In a subsea arm's wrist this shaft turns endlessly and carries a hydraulic claw, with 275 kg held 235 mm ahead of its front face. In mm back from that face it meets two lip seals on 80 mm (7 to 15), a thrust washer (16 to 18), a needle bearing with a separate 55 × 60 mm race (18 to 38), three rotary seals on 55 mm (at 43, 53, 64) with 21 MPa oil galleries between them (at 47, 60), a 30 mm thrust bearing (72 to 78) drawn up by an M30 × 1.5 locknut, a 24 mm hexagon in a motor's rotor (90 to 106) and a 22 mm bush (117 to 132). The galleries drive a 42 mm claw piston inside it, 16.5 mm long with a stroke of 34 mm, whose gland has a 53 mm spigot that reaches 9 mm in; the claw has six M8 bolts on a 67 mm circle, in two opposite groups of three, 25° apart, and on the same circle, seen from the front, a 6 mm dowel 25° clockwise of each group. Thirty a year.

Hoses cannot follow endless turning, so the shaft is itself the claw's cylinder. A 42 mm bore enters from the front and ends 59.5 mm deep. The wall out to the 55 mm seal diameter is 6.5 mm, and 21 MPa stretches it to 80 MPa.

The rear gallery opens at the bore's floor. The front one meets a 3.7 mm way drilled lengthwise in the wall, which feeds the gland's end and leaves 2.8 mm of wall at about 190 MPa.

The load puts 2.7 kN × 263 / 96 = 7.4 kN on the tail bush. At the front end of the 24 mm hexagon that bends the shaft to about 210 MPa. 17-4PH, aged to 860 MPa, covers it and resists seawater on the 80 mm flange.

Diameters step down from front to tail, so bearings and nut go on from behind. The shaft is turned, its hexagon milled, then it is hardened and ground where seals and bearings run. Two 6 mm dowels in the front face take the claw's torque.

The part in FreeCAD (millimetres):

```python
"""Wrist shaft. Driven at its tail, bored out in front as the claw's cylinder.
Z runs forward along the axis: the front face is at z = 138, the tail's end at z = 7."""

import math
import FreeCAD as App
import Part
from FreeCAD import Vector

PLAY = 0.04  # comes off pins and turned spigots
TIGHT = 0.02  # a hole that holds a dowel is reamed this much under
LEAD_IN = 0.5
COARSE = {3: 0.5, 4: 0.7, 5: 0.8, 6: 1, 8: 1.25, 10: 1.5}
WRIST_L = 138
UNION_AT = 84.6
ROTARY_SEAL = (62.5, 3.2)
BACKING_LAND = 3.5
SHAFT_WAY = 3.7
MOTOR = (72, 32)
MOTOR_FROM = 21
MOTOR_HEX = 24
SHAFT_D = 55
SHAFT_TAIL = 30
TAIL_BUSH = (22, 25, 15)
REAR_THRUST, THRUST_WASHER = (30, 47, 6), (60.5, 77, 2)
WALL_AT = (66.5, 71)
THRUST_AT = 120
LOCKNUT = (SHAFT_TAIL, 45, 7)
SHAFT_STEP = 71.3
SCALLOP = (40, 2.5, 21)  # a pocket in the shell round the shaft; only the second size counts here, the width of an oil gallery
CLAW_BORE = 42
CLAW_FLOOR = 78.5
CLAW_PISTON_L = 16.5
CLAW_STROKE = 34
CLAW_GLAND = (53, 56, 30)
CLAW_FLANGE, CLAW_PCD, CLAW_BOLTS, CLAW_DOWELS = 80, 67, (65, 90, 115, 245, 270, 295), (40, 220)  # the bolts stand in two groups of three; angles count from +Y toward -X


def polar(r, angle):
    return r * math.cos(math.radians(angle)), r * math.sin(math.radians(angle))


MOTOR_TO, SHAFT_FLANGE = MOTOR_FROM + MOTOR[1], THRUST_AT + THRUST_WASHER[2]
CLAW_STOP = CLAW_FLOOR + CLAW_PISTON_L + CLAW_STROKE
CLAW_BOLT_AT = [polar(CLAW_PCD / 2, a) for a in CLAW_BOLTS]
CLAW_DOWEL_AT = [polar(CLAW_PCD / 2, a) for a in CLAW_DOWELS]
GALLERIES = [UNION_AT + side * (BACKING_LAND + (ROTARY_SEAL[1] + SCALLOP[1]) / 2) for side in (-1, 1)]
WAYS = {"+X": Vector(1, 0, 0), "-X": Vector(-1, 0, 0), "+Z": Vector(0, 0, 1)}


def prism(points, start, end):
    """Extrudes a polygon of points (x, y) from start to end along Z."""
    corners = [Vector(x, y, start) for x, y in points]
    return Part.Face(Part.makePolygon(corners + corners[:1])).extrude(Vector(0, 0, end - start))


def spin(*section):
    """Revolves a section of (diameter, z) points about Z."""
    points = [Vector(d / 2, 0, z) for d, z in section]
    return Part.Face(Part.makePolygon(points + points[:1])).revolve(Vector(0, 0, 0), Vector(0, 0, 1), 360)


def groove(d, floor, start, end):
    """The four section points of a groove in a diameter d."""
    return [(d, start), (floor, start), (floor, end), (d, end)]


def holes(points, way, *steps):
    """Holes at points of a face that looks this way; each step is (diameter, depth)."""
    return [Part.makeCylinder(d / 2, depth, Vector(*p), WAYS[way] * -1) for d, depth in steps for p in points]


def seats(points, way, d, depth):
    """Holes for pins and bushes, with a lead-in."""
    lead_ins = [Part.makeCone(d / 2 + LEAD_IN, d / 2 - LEAD_IN, 2 * LEAD_IN, Vector(*p), WAYS[way] * -1) for p in points]
    return holes(points, way, (d, depth)) + lead_ins


def tapped(d, depth):
    """The steps of a blind tapped hole: the thread, and the core two pitches deeper."""
    pitch = COARSE[d]
    return (d, depth), (round(d - pitch + 0.01, 1), depth + 2 * pitch)


def hexagon(flats):
    return [polar(flats / math.sqrt(3), 60 * k) for k in range(6)]


journal, small, large, nut, flange = TAIL_BUSH[0] - PLAY, SHAFT_TAIL - PLAY, SHAFT_D - 0.02, MOTOR_TO, SHAFT_FLANGE
tail, relief, step, way = MOTOR_FROM - TAIL_BUSH[2] + 1, WALL_AT[0] - REAR_THRUST[2] - 1, SHAFT_STEP, (CLAW_BORE + SHAFT_D) / 4

shaft = spin((0, tail), (journal - 1, tail), (journal, tail + 1), (journal, MOTOR_FROM + 1), (0, MOTOR_FROM + 1))
shaft = shaft.fuse(prism(hexagon(MOTOR_HEX - 0.15), MOTOR_FROM + 1, nut))
shaft = shaft.fuse(spin(
    (0, nut), (LOCKNUT[0] - 2, nut), (LOCKNUT[0], nut + 1), *groove(LOCKNUT[0], LOCKNUT[0] - 2.2, relief, relief + 2.5)[:3], (small, relief + 2.5), (small, step), (large - 1.2, step), (large, step + 1), (large, flange),
    (CLAW_FLANGE - 1, flange), (CLAW_FLANGE, flange + 0.5), (CLAW_FLANGE, WRIST_L - 1), (CLAW_FLANGE - 1, WRIST_L), (CLAW_GLAND[0] + 1, WRIST_L), (CLAW_GLAND[0], WRIST_L - 0.8),
    (CLAW_GLAND[0], CLAW_STOP - 1.5), (CLAW_BORE + 1, CLAW_STOP - 1.5), (CLAW_BORE, CLAW_STOP - 2.5), (CLAW_BORE, CLAW_FLOOR), (0, CLAW_FLOOR)))
shaft = shaft.removeSplitter()

cutters = holes([(-large / 2, 0, GALLERIES[0] + 0.25)], "-X", (3, 10))
cutters += holes([(large / 2, 0, GALLERIES[1] - 0.25)], "+X", (3, large / 2 - way))
cutters += holes([(way, 0, WRIST_L)], "+Z", (SHAFT_WAY, WRIST_L - GALLERIES[1] + 1))
cutters += holes([(-z, y, WRIST_L) for y, z in CLAW_BOLT_AT], "+Z", *tapped(8, 10.5))
cutters += seats([(-z, y, WRIST_L) for y, z in CLAW_DOWEL_AT], "+Z", 6 - TIGHT, 8)
for cutter in cutters:
    shaft = shaft.cut(cutter)

result = shaft.removeSplitter()
Part.show(result)
```
